A small gear motor drives a valve through a sliding coupling: a plastic disc between two equal hubs, one on each shaft. Design the hub. Each product has two, so 1,200 are needed a year.

From the hub's outer end:
- Shaft: 6 mm, ending at 6.8 mm, with a flat 0.5 mm deep over at least its last 7 mm. An M3 x 4 set screw bears on it at 3.5.
- Disc: acetal, 14 mm across. Its face is at 3.75, with a slot 8 mm wide and 3.5 deep straight across it. The hub drives this slot and must slide along it, as the shafts may be 0.5 mm out of line.
- No end thrust may pass through the disc.
- Torque: 0.8 N·m at most, at 10 rpm.
- One hub passes through a 15.2 mm hole at assembly.
- Indoor air, no lubrication.

The hub needs a true bore and a smooth driving face against plastic. I turn and ream it from 6061-T6 bar, mill the tongue and anodise it for a hard sliding surface.

It is 14 mm across, so it passes the 15.2 hole, and 7 long: 3.5 of round body and a 3.5 tongue. That leaves 0.25 mm of air at the disc's face and at the slot's floor, so no thrust passes. The tongue is 7.95 wide, 0.05 less than the slot, with 0.3 lead-ins.

Its flank is 11.5 mm long. With pressure rising towards the ends, 0.8 N·m gives 104 N on each half, or about 14 MPa at the tips, which acetal bears.

The set screw enters along the tongue. Its M3 hole reaches above the round body, and only in that direction is there metal round the whole thread. The 4 mm screw ends 0.5 below the surface.

CAD program (build123d, mm):

```python
"""Coupling hub."""

import math
from build123d import *

LEAD_IN = 0.3
SHAFT_D = 6
COUPLING_D = 14
HUB_L = 3.5
TONGUE_L = 3.5
TONGUE_W = 8
TONGUE_PLAY = 0.05
HIGH = (Align.CENTER, Align.CENTER, Align.MAX)


def polar(radius, angle):
    return radius * math.cos(math.radians(angle)), radius * math.sin(math.radians(angle))


def section(*points):
    """Half of a round piece, as (diameter, z), ready to revolve."""
    with BuildSketch(Plane.XZ) as half:
        Polygon(*[(d / 2, z) for d, z in points], align=None)
    return half.sketch


def around(radius, angles, z):
    """Places on a round face, each looking outward."""
    return Locations(*[Plane((*polar(radius, a), z), z_dir=(*polar(1, a), 0)).location for a in angles])


def bore(d, depth):
    Cylinder(d / 2, depth, align=HIGH, mode=Mode.SUBTRACT)


HUB_END = HUB_L + TONGUE_L

with BuildPart() as hub:
    revolve(section((SHAFT_D + 2 * LEAD_IN, 0), (COUPLING_D - 2 * LEAD_IN, 0), (COUPLING_D, LEAD_IN), (COUPLING_D, HUB_END), (SHAFT_D, HUB_END), (SHAFT_D, LEAD_IN)), Axis.Z)
    with BuildSketch(Plane.XY.offset(HUB_L)):
        Circle(COUPLING_D)
        Rectangle(2 * COUPLING_D, TONGUE_W - TONGUE_PLAY, mode=Mode.SUBTRACT)
    extrude(amount=TONGUE_L, mode=Mode.SUBTRACT)
    chamfer(hub.edges().filter_by(Axis.X).group_by(Axis.Z)[-1], LEAD_IN)
    with around(COUPLING_D / 2, [0], HUB_END / 2):
        bore(3, COUPLING_D / 2)

result = hub.part
```
